This compound gear has an obstacle under it. Its fixed pin, 1.2 dia., stands on a hood that covers the motor's pinion, and the gear has to turn round that hood. With z = 0 at the gear's underside, the hood is 5.3 dia., reaches z 1.3 and sits 0.4 mm off the gear's axis. A 3 mm boss on it ends at z 2.4 and supports the gear. A roof boss limits it at z 9.65.

Both meshes are at 7.5 mm centres, on the same side:
- driven by a 9-tooth nylon pinion, module 0.3, shift 0.4, teeth up to z 1.6; reduction 40:9
- driving a 27-tooth filled-nylon wheel, module 0.4, teeth from z 6.7 to 9.4; reduction 2.7

Between them, on that same neighbouring axis, turns a 6.3 dia. pinion, from z 1.85 to 6.7. A 12.25 dia. wheel there ends at z -0.35. Torque at stall is 37 mN m. It runs greased; 100,000 a year.

A hollow hub solves the hood. Because the hood is 0.4 mm off axis, it sweeps a radius of about 3.03 mm; the cup's 6.2 mm bore clears it by about 0.1 mm. The cup is 7.9 mm outside, leaving a 0.85 mm wall and still passing the 6.3 mm pinion beside it.

The gear is moulded in acetal, which runs well against its nylon neighbours. The 40-tooth wheel is 1.5 mm thick at the bottom and the 10-tooth pinion sits at the top, joined by a plain round neck. The pin's bore starts above the cup at z 2.5 and is about 7 mm long. With 0.04 mm of play, that length keeps the gear from tilting by more than about 0.34°.

A small raised face takes the thrust under the roof. Three gate wells in the wheel's underside keep the moulding stubs from touching the wheel that passes 0.35 mm below.

The model, in CadQuery:

```python
"""Second gear."""

import math
import cadquery as cq


class Stage:
    def __init__(self, module, pinion, wheel, centres, shift, backlash, face, toward):
        self.module, self.pinion, self.wheel, self.centres = module, pinion, wheel, centres
        self.shift, self.backlash, self.face = shift, backlash, face  # shift is the pinion's
        self.toward = toward  # toward is the way from pinion to wheel


DRAFT = 0.5  # only the default of lean(); no face of this gear has it
RIB_DRAFT = 1  # of the cup's bore
NEST_FLOOR = 17.8
STAGE_1 = Stage(0.25, 9, 47, 7.1, 0.4, 0.2, 0.9, 0)  # motor to first gear
STAGE_2 = Stage(0.3, 9, 40, 7.5, 0.4, 0.15, 1.5, 180)  # first to second gear
STAGE_3 = Stage(0.4, 10, 27, STAGE_2.centres, 0.4, 0.1, 2.7, 0)  # second to third gear
STAGE_4 = Stage(0.5, 10, 25, 8.9, 0.35, 0.1, 4.5, 0)  # third gear to output
PINION, WHEEL = True, False
PRESSURE_ANGLE = 20
DEDENDUM, ROOT_GAP, PINION_THINNING = 1.25, 0.25, 0.04  # in modules, like the backlash, whose rest comes off the wheel
LEVEL_GAP, END_PLAY = 0.35, 0.1  # between wheels that pass over each other; at each thrust face
THRUST_D, THRUST_HIGH = 3, 0.15  # the small faces on which the gears bear
PIN_D, PIN_PLAY = 1.2, 0.04  # the play is in the gears, on the diameter
LEAD_IN = 0.3
WEB = 1.3
GATES, GATE_WELL_D, GATE_WELL_DEEP = 3, 1.4, 0.25  # pin gates in a ring, sunk so that their stubs touch nothing
SECOND_GATE_R = 4.2


def involute(angle):
    return math.tan(angle) - angle


def wheel_shift(stage):
    """The profile shift with which the wheel meets its pinion at the stage's centres."""
    angle, count = math.radians(PRESSURE_ANGLE), stage.pinion + stage.wheel
    working = math.acos(stage.module * count / 2 * math.cos(angle) / stage.centres)
    return (involute(working) - involute(angle)) * count / (2 * math.tan(angle)) - stage.shift


def pinion_root(stage):
    return stage.module * (stage.pinion / 2 + stage.shift - DEDENDUM)


def wheel_root(stage):
    return stage.module * (stage.wheel / 2 + wheel_shift(stage) - DEDENDUM)


def pinion_tip(stage):
    return stage.centres - wheel_root(stage) - ROOT_GAP * stage.module


def wheel_tip(stage):
    return stage.centres - pinion_root(stage) - ROOT_GAP * stage.module


FIRST_Z = NEST_FLOOR + THRUST_HIGH + END_PLAY  # the undersides of the three gears
SECOND_Z = FIRST_Z + STAGE_1.face + LEVEL_GAP
THIRD_Z = SECOND_Z + STAGE_2.face + LEVEL_GAP
WHEEL_4_TOP = THIRD_Z + STAGE_4.face
WHEEL_3_Z = WHEEL_4_TOP + LEVEL_GAP
THIRD_TOP = WHEEL_3_Z + STAGE_3.face
SECOND_TOP = THIRD_TOP + THRUST_HIGH
FAR_BOSS_TOP = 21.7
CUP_BORE, CUP_D = 6.2, 7.9  # the second gear's hollow hub


def lean(height, angle=DRAFT):
    return height * math.tan(math.radians(angle))


def polar(radius, angle):
    return radius * math.cos(math.radians(angle)), radius * math.sin(math.radians(angle))


def turned(points, x=0.0, y=0.0):
    """The (radius, z) points turned about an upright axis."""
    return cq.Workplane("XZ", origin=(x, y, 0)).polyline(points).close().revolve(360, (0, 0, 0), (0, 1, 0))


def bore(d, mouth, end, lead=LEAD_IN, angle=0.0):
    """An upright hole from its mouth to its end, where it is d across, with a lead-in."""
    wide = d / 2 + lean(abs(end - mouth) - lead, angle)
    return turned([(0, mouth), (wide + 0.6 * lead, mouth), (wide, mouth + math.copysign(lead, end - mouth)), (d / 2, end), (0, end)])


def teeth(z, stage, pinion):
    """The involute outline of a stage's pinion or wheel, with full-round roots. The pinion turns a tooth to the wheel, and that a gap to it."""
    count, shift = (stage.pinion, stage.shift) if pinion else (stage.wheel, wheel_shift(stage))
    root, tip = (pinion_root(stage), pinion_tip(stage)) if pinion else (wheel_root(stage), wheel_tip(stage))
    angle, step = math.radians(PRESSURE_ANGLE), 360 / count
    base = stage.module * count / 2 * math.cos(angle)
    thinning = PINION_THINNING if pinion else stage.backlash - PINION_THINNING
    half = (math.pi / 2 + 2 * shift * math.tan(angle) - thinning) / count + involute(angle)
    foot, top = (math.sqrt((r / base) ** 2 - 1) for r in (max(base, root + 0.4 * stage.module), tip))
    rolls = [foot + (top - foot) * share for share in (0, 0.3, 0.5, 0.78, 1)]
    flank = [(base * math.hypot(1, roll), math.degrees(half - involute(math.atan(roll)))) for roll in rolls]
    first = stage.toward + (0 if pinion else 180 + step / 2)
    outline = cq.Workplane("XY", origin=(0, 0, z)).moveTo(*polar(flank[0][0], first - flank[0][1]))
    for k in range(count):
        middle = first + step * k
        points = [
            *[polar(r, middle - a) for r, a in flank], polar(tip, middle), *[polar(r, middle + a) for r, a in flank[::-1]],
            polar(root, middle + step / 2), polar(flank[0][0], middle + step - flank[0][1]),
        ]
        for n in range(1, len(points), 2):
            outline = outline.threePointArc(points[n], points[n + 1])
    return outline.close()


def toothed(stage, pinion, start, end):
    """Teeth from height start to end. At start, where they slide into mesh, their tips are chamfered."""
    tip = pinion_tip(stage) if pinion else wheel_tip(stage)
    way, land = math.copysign(1, end - start), 0.6 * stage.module
    rim = teeth(min(start, end), stage, pinion).extrude(abs(end - start))
    return rim.cut(turned([(tip - land, start), (tip + land, start), (tip + land, start + 2 * way * land)]))


def gate_places(radius):
    return [polar(radius, 360 * k / GATES) for k in range(GATES)]


def gate_wells(radius):
    """In a gear's underside."""
    r = GATE_WELL_D / 2
    return [turned([(0, 0), (r, 0), (r - 0.15, GATE_WELL_DEEP), (0, GATE_WELL_DEEP)], x, y) for x, y in gate_places(radius)]


def make_second_gear():
    seat, pinion, top = (z - SECOND_Z for z in (FAR_BOSS_TOP + END_PLAY, WHEEL_3_Z - LEVEL_GAP, SECOND_TOP))
    crown, cup, neck = seat + WEB, CUP_D / 2, pinion_tip(STAGE_3) + 0.05
    hub = turned([(0, STAGE_2.face), (cup, STAGE_2.face), (cup - 0.05, crown - 0.4), (cup - 0.45, crown),
                  (neck + 0.3, crown), (neck + 0.05, crown + 0.25), (neck, pinion), (0, pinion)])
    thrust = cq.Workplane("XY", origin=(0, 0, top)).circle(THRUST_D / 2).extrude(-THRUST_HIGH)
    gear = (
        toothed(STAGE_2, WHEEL, 0, STAGE_2.face)
        .union(hub)
        .union(toothed(STAGE_3, PINION, top - THRUST_HIGH, pinion))
        .union(thrust)
        .cut(bore(CUP_BORE, 0, seat, angle=RIB_DRAFT))
        .edges(cq.selectors.NearestToPointSelector((0, 0, seat))).fillet(0.4)
        .cut(bore(PIN_D + PIN_PLAY, seat, top))
    )
    for well in gate_wells(SECOND_GATE_R):
        gear = gear.cut(well)
    return gear


result = make_second_gear()
```
